The case holds nine lithium cells and slides into the left side of a field instrument. A separate front plate with charger closes its mouth.

Origin: the bay's lower front corner at its end stops; u runs to the instrument's rear, v up, w out toward the mouth.
- Bay: 100 × 40.5 mm, corners of 9 mm radius; the front plate sits at w = 76.5.
- Cells: 18.4 mm across, 67 mm long, five below and four above, 91.2 × 34.1 mm in all.
- Sprung contact pins meet a plate of 17.9 × 6.9 × 1.6 mm at u = 50, v = 9, with its face at w = −3.
- A rib on the bay's floor at u = 77.3, 1.8 mm thick and 2.9 mm high, w 62 to 71.5, must keep out a battery that is upside down.
- A hook 8 mm high enters the side at u = 0, w 16 to 22, v 18.2 to 26.2, and holds up to 20 N.
- The case must not feed a fire.
- 8,000 a year.

Lithium cells call for a flame-retardant plastic, and 8,000 a year pay for a mould, so the case is PC-ABS V0, drawn off one long core. The walls are 1.6 mm.

At the mouth it is 99.5 × 40 mm, 0.25 mm clear of the bay all round. The 0.5° draft makes the inner end about 1.3 mm narrower, which also helps the user to find the bay.

A groove 2.3 mm wide in the underside passes the floor rib. Turned over, the case shows the rib a plain wall and stops. The groove lies midway between two cells of the lower row, so it rises into the valley between them and costs no room.

The contact plate lies in a nose that stands 3 mm out of the end wall. A 1 mm ledge round its back takes the pins' push, and the opening behind leaves space for the soldered joints. The hook's window, 6.1 × 10 mm, is formed by a small slide.

The part in CadQuery (millimetres):

```python
"""Battery case, in the instrument's coordinates: x = -4 - w, y = u - 5, z = v + 11.5."""

import cadquery as cq

BAY_Y, BAY_Z, BAY_R, BAY_END = (-5, 95), (11.5, 52), 9, -4
BUTTON_Z = (29.5, 46.5)
CATCH_HOOK = -20
SOCKET_Y = 45
SOCKET_Z = 15
BAY_KEY_Y, BAY_KEY_Z, CASE_NOSE = 72.3, 14.4, BAY_END + 3  # a rib keeps out a battery that is upside down


def about(middle, size):
    return middle - size / 2, middle + size / 2


def grown(span, by):
    return span[0] - by, span[1] + by


def across(y, z, r, x, draft):
    """A rounded rectangle in y and z, extruded along x, narrowing by the draft."""
    outline = cq.Sketch().rect(y[1] - y[0], z[1] - z[0]).vertices().fillet(r)
    return (
        cq.Workplane("YZ", origin=(x[0], sum(y) / 2, sum(z) / 2))
        .placeSketch(outline)
        .extrude(x[1] - x[0], taper=draft)
    )


CASE_X, CASE_WALL, CASE_PLAY, CASE_DRAFT = -80.5, 1.6, 0.25, 0.5
CONTACT_Y, CONTACT_Z, CASE_WINDOW = about(SOCKET_Y, 18), (SOCKET_Z + 2, SOCKET_Z + 9), (CATCH_HOOK - 6, CATCH_HOOK + 0.1)


def case_plan(inset, x):
    inset += CASE_PLAY
    return across(grown(BAY_Y, -inset), grown(BAY_Z, -inset), BAY_R - inset, x, CASE_DRAFT)


def key_groove(wall):
    return across(
        about(BAY_KEY_Y, 2.3 + 2 * wall),
        (BAY_Z[0] - 3, BAY_KEY_Z + 0.2 + wall),
        0.4 + wall,
        (-76.4 - wall, BAY_END + 1),
        -CASE_DRAFT,
    )


def case_room():
    room = case_plan(CASE_WALL, (CASE_X, BAY_END - CASE_WALL)).cut(key_groove(CASE_WALL))
    roots = room.faces("<Z").edges().filter(lambda e: abs(e.Center().y - BAY_KEY_Y) < 4)
    return room.newObject(roots.vals() + room.faces(">X").edges().vals()).fillet(CASE_WALL / 2)


case = (
    case_plan(0, (CASE_X, BAY_END))
    .faces(">X")
    .edges()
    .fillet(1.5 * CASE_WALL)
    .cut(case_room())
    .cut(key_groove(0))
)

# the contact plate lies on a ledge in the nose, with room for its joints behind it
contact_w, contact_h = CONTACT_Y[1] - CONTACT_Y[0], CONTACT_Z[1] - CONTACT_Z[0]
contact_y, contact_z = sum(CONTACT_Y) / 2, sum(CONTACT_Z) / 2
nose = across(grown(CONTACT_Y, 1.5), grown(CONTACT_Z, 1.5), 1, (BAY_END, CASE_NOSE), 2)
nose_front = cq.Workplane("ZY", origin=(CASE_NOSE, contact_y, contact_z))
plate = nose_front.rect(contact_h, contact_w).extrude(CASE_WALL)
joints = nose_front.rect(contact_h - 2, contact_w - 2).extrude(CASE_NOSE - BAY_END + CASE_WALL, taper=1)

window = cq.Workplane("XY", origin=(CASE_WINDOW[0], BAY_Y[0], BUTTON_Z[0] + 4.2)).box(
    CASE_WINDOW[1] - CASE_WINDOW[0], 4, 10, centered=(False, False, True)
)

result = case.union(nose).cut(plate).cut(joints).cut(window)
```
